The open end of a robot's elbow, an 87 mm aluminium barrel with 4 mm walls, needs a removable cap that keeps dust and fingers off the electronics. Heights count along the barrel from the lowest part of its rim, which lies on the side away from the forearm: on that side the rim steps up from 0 at 34.5 mm from the axis to 12 mm at 30 mm, with both corners rounded to 5 mm, then rises evenly to 26 mm at the forearm side. Three M2.5 threads, 6 mm deep, with 6.35 mm spot faces lie 38 mm from the axis, one toward the forearm at 23.8 mm and two at ±111° from it at 13.8 mm; electronics and wires reach up to 14 mm within 33 mm of the axis, a 1.5 mm foam strip on the rim should be pressed to 1 mm, and 500 caps a year must stand knocks from people and parts.

A closed shell with sunk screws, at 500 a year and open to knocks, suits injection moulding in PC-ABS. The wall is 2.2 mm, with 1° of draft on the skirt.

The skirt follows the stepped rim 1 mm above it. The screws must not crush the foam, so the cap stands on three feet of 5.8 mm diameter that reach down to the spot faces. They set the 1 mm gap, as long as the screws don't crush the plastic. So each screw is tightened by 0.1 N m beyond the torque that runs it in: that gives about 200 N, or 27 MPa under its 4.5 mm head, half the yield strength of PC-ABS.

Each screw sits in a 5.3 mm well on a 5 mm floor, so an M2.5×10 screw has 5 mm left for the thread. The wells' bosses run out into the side wall, which stiffens them.

The top slopes by 11° and rises toward the forearm, as the rim does. Its inside stays above the wires on the low side: 18 mm up at 33 mm from the axis, against their 14. An 8 mm radius rounds the outer edge for people who bump into it.

The model, in FreeCAD:

```python
"""Elbow cap. z runs outward along the barrel, with the lowest part of the rim at z = 88; x points toward the forearm."""

import math
import FreeCAD as App
import Part
from FreeCAD import Vector

ELBOW_R = 43.5
COVER_WALL = 2.2
SEAM_GAP = 1
WELL, WELL_WALL, WELL_FLOOR, WELL_INSET = 5.3, 1.1, 5, 5.5  # sunk M2.5 screws
SPOT = 6.35
CAP_FOOT = 5.8
SEAM_CORNER = 5
ELBOW_CAP = dict(r=ELBOW_R, top=114.5, tilt=11, edge=8, taper=1, screws=(0, 111, -111), seam=[(-47, 88), (-34.5, 88), (-30, 100), (47, 115)])
ORIGIN, UP = Vector(0, 0, 0), Vector(0, 0, 1)


def polar(r, turn):
    return r * math.cos(math.radians(turn)), r * math.sin(math.radians(turn))


def over_seam(cap, gap=0):
    """All that lies more than a gap above a cap's seam."""
    x0, x1 = cap["seam"][0][0], cap["seam"][-1][0]
    deep = cap["r"] + 12
    line = [Vector(x, -deep, z) for x, z in [*cap["seam"], (x1, 200), (x0, 200)]]
    corners = []
    for before, point, after in zip(line[-1:] + line[:-1], line, line[1:] + line[:1]):
        a, b = (point - before).normalize(), (after - point).normalize()
        corners.append(point + (b - a) * (gap / (a.x * b.z - a.z * b.x)))
    region = Part.Face(Part.makePolygon(corners + corners[:1])).extrude(Vector(0, 2 * deep, 0))
    # the gap tightens the outer corner and widens the inner one
    for corner, radius in ((corners[1], SEAM_CORNER - gap), (corners[2], SEAM_CORNER + gap)):
        middle = corner + Vector(0, deep, 0)
        region = region.makeFillet(radius, [e for e in region.Edges if e.CenterOfMass.distanceToPoint(middle) < 0.001])
    return region


def cap_feet(cap):
    """Turn and place of each of a cap's three feet: a little under the seam beside it."""
    feet = []
    for turn in cap["screws"]:
        x, y = polar(cap["r"] - WELL_INSET, turn)
        low = x - SPOT / 2
        z = next(z0 + (z1 - z0) * (low - x0) / (x1 - x0) for (x0, z0), (x1, z1) in zip(cap["seam"], cap["seam"][1:]) if x0 <= low < x1)
        feet.append((turn, Vector(x, y, round(z - 0.8, 1))))
    return feet


def cap_dome(cap, wall=0):
    """The cap's outer body, or with wall the room in it."""
    low, slope = cap["seam"][0][1], math.tan(math.radians(cap["taper"]))
    dome = Part.makeCone(cap["r"] - wall + (6 + wall) * slope, cap["r"] - wall - (94 - wall) * slope, 100, Vector(0, 0, low - 6 - wall))
    dome = dome.rotated(ORIGIN, UP, 45)
    above = Part.makeBox(200, 200, 200, Vector(-100, -100, 0))
    above.Placement = App.Placement(Vector(0, 0, cap["top"] - wall), App.Rotation(Vector(0, 1, 0), -cap["tilt"])) * above.Placement
    dome = dome.cut(above).Solids[0]
    top = max(dome.Faces, key=lambda f: f.CenterOfMass.z)
    return dome.makeFillet(cap["edge"] - wall, top.Edges)


def screw_boss(at, turn, high):
    """A boss round a screw's well that runs out into the side wall."""
    half = WELL / 2 + WELL_WALL
    wide = half + high * math.tan(math.radians(0.6))
    nose = Part.makeCone(half, wide, high, ORIGIN, UP, 180).rotated(ORIGIN, UP, 90)
    section = [Vector(0, -half, 0), Vector(0, half, 0), Vector(0, wide, high), Vector(0, -wide, high), Vector(0, -half, 0)]
    body = Part.Face(Part.makePolygon(section)).extrude(Vector(12, 0, 0))
    boss = nose.fuse(body).removeSplitter()
    return boss.rotated(ORIGIN, UP, turn).translated(at)


def screw_well(at):
    shank = Part.makeCone(3.2 / 2, 3.3 / 2, WELL_FLOOR, at)
    head = Part.makeCone(WELL / 2, (WELL + 1.5) / 2, 70, at + Vector(0, 0, WELL_FLOOR))
    return shank.fuse(head)


def cap_wells(cap):
    """The screws' wells."""
    return [screw_well(at) for _, at in cap_feet(cap)]


def cap_room(cap):
    return cap_dome(cap, COVER_WALL).cut([screw_boss(at - UP, turn, 50) for turn, at in cap_feet(cap)])


def cap_side(cap):
    """The cap's side of the seam, less the gap, with its feet."""
    feet = [Part.makeCone(CAP_FOOT / 2, CAP_FOOT / 2 + 0.1, WELL_FLOOR - 0.5, at) for _, at in cap_feet(cap)]
    return over_seam(cap, SEAM_GAP).multiFuse(feet).removeSplitter()


cap = ELBOW_CAP

piece = cap_dome(cap).cut(cap_room(cap))
piece = piece.common(cap_side(cap))
piece = piece.cut(cap_wells(cap))

result = piece
Part.show(result)
```
